- Carries one motor of a toy quadcopter and folds by hand through 100°; 400,000 a year of this hand.
- Datum: pivot axis, x toward the motor, heights from the ground; mm.
- Pivot post: 3.0 at z 19.7, 2.88 at z 12.6, between faces at z 12.5 and 19.8.
- Motor: 6 × 15 can, upright at x 15.5, top at z 23.2, inserted from below. Propeller hub starts at z 24.7.
- Two 0.45 leads run from the can's bottom into the body past the post.
- Foot from below: 6.23 plug, z 5.5 to 8.2, with side barbs 7.05 across catching at z 6.5. This leg's fin, 4.3 wide, stands against the pod's inner side up to z 12.6; a strip on it, 1.9 wide, closes the beam's channel from x 3 to 11.2, up to z 13.8.
- Spring pawl on the body, above z 19.05: 0.3 crest at radius 2.89, 40° flanks, 190° round from x when open and 90° when folded.
- Body's open stop: radius 3.55 to 5, above z 15.7, 255° round. The end of the body's side wall shares its load, on the beam's −y side.
- Body's folded stops: meet the beam's +y side at x 3 to 4.2, up to z 15.5 and from z 18.2.
- A finger pushes 10 N at the motor. Guards clip to the outer end.

Motor seat, hinge and wire duct have to fit in one light piece, which points to moulded ABS; three slides form the openings across the draw.

The pod's bore opens from 6.02 to 6.35 mm toward its mouth. Four ribs stand 0.03 mm inside the can's radius and crush as it goes in, so the grip does not depend on a close bore. Thrust bears on a top ring with a 4 mm hole, carried by four posts. The side vents' sills, at 6.3 mm, catch the foot's barbs.

The beam is 4.3 mm wide, with a 2.1 mm channel open below for the leads. At the knuckle they pass between a sleeve round the post and an outer fence, so the post cannot pinch them. The fence's end, above the leads, is also the shoulder that meets the open stop.

Two notches in the knuckle's top edge lie slightly past the ends of travel, so the pawl keeps pushing the arm home. A small lug on the pod holds a guard.

The part in FreeCAD (millimetres):

```python
"""Arm."""

import math
import FreeCAD as App
import Part
from FreeCAD import Vector

DRAFT, FINE_DRAFT = 1, 0.5
ARM_L = 15.5
FOLD = 100  # inward, across the nose or the tail
LOBE_R = 5.3
SPLIT_Z = 12.5
ARM_W, ARM_TOP, KNUCKLE_R, POD_BLEND = 4.3, 19.7, 3.4, 2
KNUCKLE_BLEND = 0.001  # next to none at the bottom; the draft widens it upward
END_PLAY, PIVOT_PLAY = 0.1, 0.075
ARM_Z = SPLIT_Z + END_PLAY
CHANNEL_W, CHANNEL_TOP, TUNNEL_TOP = 2.1, ARM_TOP - 1.2, 15.2
POST_D = 3
SLEEVE_R, FENCE_R, FENCE_END, RAMP_END = 2.4, (3.15, 4.2), 255, 215  # the leads pass the post between its sleeve and a fence
DETENT_ANGLE, DETENT_FLANK, DETENT_PRESS, DETENT_LIFT = 190, 40, 0.25, 0.2
FINGER_R = 3.55
PAWL_Z = 19.05
PAWL_CREST = 0.3
PAWL_R = KNUCKLE_R - (ARM_TOP - ARM_Z) * math.tan(math.radians(FINE_DRAFT)) - DETENT_PRESS - DETENT_LIFT
OPEN_STOP_Z, FENCE_TOP, FENCE_LEAN = 15.7, 18.3, 0.13  # rib and fence meet above the leads
POD_D, POD_Z, POD_TOP, SKIRT_TAPER = 8.5, 5.5, 20.3, 1.5
CAGE_TOP, CAGE_POST_W, CAGE_HOLE = 24.3, 2.3, 4
VENT_W, VENT_Z = 1.7, (6.3, 13.4)
GILL_X, GILL_TOP = -2.4, 12.3  # the narrow slots beside the fin, from the motor's axis
BROW_Z, BROW_OUT, BROW_W = (17.9, 19.8), 0.85, 4.9
LUG_W, LUG_Z, LUG_OUT = 3.2, 14.2, 0.7
MOTOR_D = 6
MOTOR_L = 15
MOTOR_Z = CAGE_TOP - 1.1
PLUG_TOP = MOTOR_Z - MOTOR_L
BORE_D, MOUTH_D = 6.02, 6.35  # the pod's bore stands clear of the can, from its top to its mouth
PRESS, RIB_ANGLES = 0.06, (55, 125, 235, 305)  # four sharp ribs, which the can crushes
RIB_R = (MOTOR_D - PRESS) / 2
ORIGIN, MOTOR_AXIS, Z = Vector(0, 0, 0), Vector(ARM_L, 0, 0), Vector(0, 0, 1)


def tan(degrees):
    return math.tan(math.radians(degrees))


def polar(r, degrees):
    return r * math.cos(math.radians(degrees)), r * math.sin(math.radians(degrees))


def polygon(points):
    return Part.Face(Part.makePolygon(points + points[:1]))


def upright(points, x=0):
    """Polygon in the XZ plane, its points measured from x"""
    return polygon([Vector(x + px, 0, pz) for px, pz in points])


def slab(points, x, width):
    """Upright polygon with a width across y, centred"""
    return upright(points, x).extrude(Vector(0, width, 0)).translated(Vector(0, -width / 2, 0))


def ridge(width, bottom, top, length, draft=FINE_DRAFT):
    """Bar along x from the origin, whose sides lean inward"""
    low, high = width / 2, width / 2 - (top - bottom) * tan(draft)
    section = polygon([Vector(0, -low, bottom), Vector(0, low, bottom), Vector(0, high, top), Vector(0, -high, top)])
    return section.extrude(Vector(length, 0, 0))


def beyond(shape, point, normal):
    """The part of a shape on the normal's side of a plane"""
    size = 4 * ARM_L
    half_space = Part.makeBox(size, size, size, Vector(-size / 2, -size / 2, 0))
    half_space.Placement = App.Placement(point, App.Rotation(Z, normal))
    return shape.common(half_space)


def post_r(z):
    return POST_D / 2 - (ARM_TOP - z) * tan(FINE_DRAFT)


def pawl_outline(back):
    """The detent's V about the x axis, from its crest out to the radius back"""
    half = PAWL_CREST / 2 + (back - PAWL_R) / tan(DETENT_FLANK)
    return (PAWL_R, PAWL_CREST / 2), (PAWL_R, -PAWL_CREST / 2), (back, -half), (back, half)


def pod_r(z):
    return POD_D / 2 - abs(z - ARM_Z) * tan(DRAFT if z > ARM_Z else SKIRT_TAPER)


def pod_bore():
    """Seat for a 6 mm motor can: four straight crush ribs stand in a bore that opens with draft to the mouth for the leg's plug"""
    bore = upright([(0, POD_Z), (-MOUTH_D / 2 - 0.1, POD_Z), (-MOUTH_D / 2, POD_Z + 0.3), (-BORE_D / 2, MOTOR_Z), (0, MOTOR_Z)], ARM_L)
    bore = bore.revolve(MOTOR_AXIS, Z, 360)
    z = PLUG_TOP + 0.3
    rib = polygon([Vector(RIB_R, 0, z), Vector(RIB_R + 0.4, -0.4, z), Vector(RIB_R + 0.4, 0.4, z)])
    rib = rib.extrude(Vector(0, 0, MOTOR_Z - PLUG_TOP))
    return bore.cut([rib.rotated(ORIGIN, Z, angle).translated(MOTOR_AXIS) for angle in RIB_ANGLES])


def tunnel_outline(z):
    """The leads' way round the sleeve at height z; the draft narrows it upward and rounds its inner corners"""
    inset = (z - ARM_Z + 0.1) * tan(FINE_DRAFT)
    centre = Vector(0, 0, z)

    ramp_start = RAMP_END + math.degrees(math.acos(SLEEVE_R / KNUCKLE_R))
    ramp = Vector(*polar(SLEEVE_R + inset, ramp_start), z)
    ramp_out = ramp + Vector(*polar(KNUCKLE_R, ramp_start - 90), 0)

    mouth = FENCE_END + 3
    mouth_side = Vector(*polar(inset, mouth - 90), 0)
    mouth_out = Vector(*polar(LOBE_R, mouth), z) + mouth_side
    fence_start = Vector(*polar(FENCE_R[0], mouth), z)

    fence_end = Vector(*polar(FENCE_R[0], -28), z)
    bend = Vector(FENCE_R[1], -CHANNEL_W / 2, z)
    lean = math.degrees(math.atan2(bend.y - fence_end.y, bend.x - fence_end.x)) + 90
    lean_side = Vector(*polar(inset, lean), 0)

    channel_end = Vector(*polar(ARM_L / 2, 10), z)
    channel_side = Vector(channel_end.x, inset - CHANNEL_W / 2, z)
    return Part.Wire([
        Part.makeLine(ramp, ramp_out),
        Part.makeLine(ramp_out, mouth_out),
        Part.makeLine(mouth_out, fence_start + mouth_side),
        Part.makeCircle(inset, fence_start, Z, mouth - 180, mouth - 90),
        Part.makeCircle(FENCE_R[0] - inset, centre, Z, mouth, 360 - 28),
        Part.makeCircle(inset, fence_end, Z, lean, 180 - 28),
        Part.makeLine(fence_end + lean_side, bend + lean_side),
        Part.makeCircle(inset, bend, Z, 90, lean),
        Part.makeLine(bend + Vector(0, inset, 0), channel_side),
        Part.makeLine(channel_side, channel_end),
        Part.makeLine(channel_end, Vector(*polar(SLEEVE_R + inset, 10), z)),
        Part.makeCircle(SLEEVE_R + inset, centre, Z, ramp_start, 360 + 10),
    ])


def lead_way():
    """The channel under the beam, and its way round the post's sleeve into the body; open downward"""
    channel = ridge(CHANNEL_W, ARM_Z - 0.1, CHANNEL_TOP, ARM_L)  # its roof is rounded where it breaks into the pod
    channel = channel.makeFillet(0.6, [e for e in channel.Edges if e.Length > ARM_L - 0.01 and e.CenterOfMass.z > CHANNEL_TOP - 0.01])
    channel = beyond(channel, Vector(SLEEVE_R + 0.1, 0, ARM_Z), Vector(1, 0, -tan(DRAFT)))
    tunnel = Part.makeLoft([tunnel_outline(ARM_Z - 0.05), tunnel_outline(TUNNEL_TOP)], True, True)
    tunnel = beyond(tunnel, Vector(0, 0, ARM_Z - 0.1), Vector(0, -1, -tan(FINE_DRAFT)))
    return channel.fuse(tunnel).removeSplitter()


def skirt_slits():
    """The pod's outer vent, and the gap behind the fin, of which a narrow slot shows on each side; the leg closes them below."""
    vent = ridge(VENT_W + 0.1, POD_Z - 0.1, VENT_Z[1], POD_D / 2 + 1).translated(MOTOR_AXIS)
    lean = (GILL_TOP + 0.1 - POD_Z) * tan(FINE_DRAFT)
    gap = slab([(-POD_D / 2, POD_Z - 0.1), (0, POD_Z - 0.1), (-lean, GILL_TOP), (-POD_D / 2, GILL_TOP)], ARM_L + GILL_X, POD_D)
    length = POD_D / 2 + 1
    passage = Part.makeBox(length, CHANNEL_W, ARM_Z - GILL_TOP + 0.1, Vector(ARM_L - length, -CHANNEL_W / 2, GILL_TOP - 0.1))
    return [vent, gap, passage]


def beam_outline(z):
    """Knuckle, and the beam, which blends into the pod, at height z"""
    inset = (z - ARM_Z) * tan(FINE_DRAFT)
    half, pod = ARM_W / 2, POD_D / 2 - 0.15
    side = half - inset

    corner_y = half + KNUCKLE_BLEND
    corner_x = math.sqrt((KNUCKLE_R + KNUCKLE_BLEND) ** 2 - corner_y ** 2)
    corner = math.degrees(math.atan2(corner_y, corner_x))

    blend_y = half + POD_BLEND
    blend_x = ARM_L - math.sqrt((pod + POD_BLEND) ** 2 - blend_y ** 2)
    blend = math.degrees(math.atan2(blend_y, ARM_L - blend_x))
    end_x, end_y = polar(pod - inset, blend)
    return Part.Wire([
        Part.makeCircle(KNUCKLE_R - inset, Vector(0, 0, z), Z, corner, 360 - corner),
        Part.makeCircle(KNUCKLE_BLEND + inset, Vector(corner_x, -corner_y, z), Z, 90, 180 - corner),
        Part.makeLine(Vector(corner_x, -side, z), Vector(blend_x, -side, z)),
        Part.makeCircle(POD_BLEND + inset, Vector(blend_x, -blend_y, z), Z, blend, 90),
        Part.makeLine(Vector(ARM_L - end_x, -end_y, z), Vector(ARM_L - end_x, end_y, z)),
        Part.makeCircle(POD_BLEND + inset, Vector(blend_x, blend_y, z), Z, 270, 360 - blend),
        Part.makeLine(Vector(blend_x, side, z), Vector(corner_x, side, z)),
        Part.makeCircle(KNUCKLE_BLEND + inset, Vector(corner_x, corner_y, z), Z, 180 + corner, 270),
    ])


def make_arm():
    arm = Part.makeLoft([beam_outline(ARM_Z), beam_outline(ARM_TOP)], True, True)

    # the leads' fence, whose drafted end is a shoulder for the open stop
    fence = upright([(SLEEVE_R, ARM_Z), (FENCE_R[1], ARM_Z), (FENCE_R[1] - FENCE_LEAN, FENCE_TOP), (SLEEVE_R, FENCE_TOP)])
    fence = fence.revolve(ORIGIN, Vector(0, 0, -1), 180)
    fence = beyond(fence, Vector(0, 0, OPEN_STOP_Z), Vector(*polar(1, FENCE_END + 90), -tan(FINE_DRAFT)))

    # pod
    pod = upright([(0, POD_Z), (pod_r(POD_Z), POD_Z), (POD_D / 2, ARM_Z), (pod_r(POD_TOP), POD_TOP - 0.3), (pod_r(POD_TOP) - 0.3, POD_TOP), (0, POD_TOP)], ARM_L)
    pod = pod.revolve(MOTOR_AXIS, Z, 360)

    # four posts and the ring on which the motor bears
    cage = Part.makeCone(pod_r(POD_TOP), pod_r(POD_TOP) - 0.15, CAGE_TOP + 0.3 - POD_TOP, Vector(ARM_L, 0, POD_TOP - 0.3))
    cage = cage.makeFillet(0.7, [e for e in cage.Edges if e.CenterOfMass.z > CAGE_TOP - 0.01])
    cage = cage.rotated(MOTOR_AXIS, Z, 45)  # the seam falls between two posts
    posts = ridge(CAGE_POST_W, POD_TOP - 0.3, CAGE_TOP + 0.7, POD_D + 1, 3).translated(Vector(ARM_L - (POD_D + 1) / 2, 0, 0))
    cage = cage.common(posts.fuse(posts.rotated(MOTOR_AXIS, Z, 90)))
    ring = Part.makeCone(RIB_R - 0.02, RIB_R - 0.07, CAGE_TOP - MOTOR_Z, Vector(ARM_L, 0, MOTOR_Z))
    cage = cage.fuse(ring).removeSplitter()

    # bumper
    r, out = pod_r(POD_TOP) - 0.3, POD_D / 2 + BROW_OUT
    brow = upright([(r, BROW_Z[0]), (out, BROW_Z[0]), (out, BROW_Z[1] - 0.7), (r, BROW_Z[1])], ARM_L)
    brow = brow.rotated(MOTOR_AXIS, Z, -90).revolve(MOTOR_AXIS, Z, 180)
    brow = brow.makeFillet(0.4, [e for e in brow.Edges if isinstance(e.Curve, Part.Circle) and e.Curve.Radius > out - 0.01])
    brow = brow.common(Part.makeBox(4 * ARM_L, BROW_W, POD_TOP, Vector(-2 * ARM_L, -BROW_W / 2, 0)))

    # lug for a propeller guard
    lug = slab([(-1, LUG_Z), (0.05, LUG_Z), (LUG_OUT - 0.3, BROW_Z[0] - 1.3), (LUG_OUT, BROW_Z[0] - 1.1), (LUG_OUT - 0.2, BROW_Z[0] + 0.2), (-1, BROW_Z[0] + 0.2)], ARM_L + POD_D / 2, LUG_W)

    for part in (fence, pod, cage, brow, lug):
        arm = arm.fuse(part).removeSplitter()

    hole = Part.makeCylinder(CAGE_HOLE / 2, 2, Vector(ARM_L, 0, MOTOR_Z))

    # side vents, whose sills the leg's barbs catch
    vents = Part.makeBox(VENT_W, 2 * POD_D, VENT_Z[1] - VENT_Z[0], Vector(ARM_L - VENT_W / 2, -POD_D, VENT_Z[0]))
    vents = vents.makeFillet(0.15, [e for e in vents.Edges if e.Length > 2 * POD_D - 0.01])

    # the pivot's bore, with the post's taper
    low, high = post_r(ARM_Z) + PIVOT_PLAY, post_r(ARM_TOP) + PIVOT_PLAY
    pivot = upright([(0, ARM_Z), (low, ARM_Z), (high, ARM_TOP - 0.3), (high + 0.3, ARM_TOP), (0, ARM_TOP)])
    pivot = pivot.revolve(ORIGIN, Z, 360)

    # the detent's notches, open and folded
    notches = []
    for angle, past in ((DETENT_ANGLE, 1), (DETENT_ANGLE - FOLD, -1)):
        shift = past * DETENT_PRESS / tan(DETENT_FLANK)
        notch = polygon([Vector(x, y + shift, PAWL_Z - 0.3) for x, y in pawl_outline(FINGER_R)])
        notches.append(notch.extrude(Vector(0, 0, 2)).rotated(ORIGIN, Z, angle))

    for tool in (pod_bore(), hole, lead_way(), *skirt_slits(), vents, pivot, *notches):
        arm = arm.cut(tool)
    return arm.removeSplitter()


result = make_arm()
Part.show(result)
```
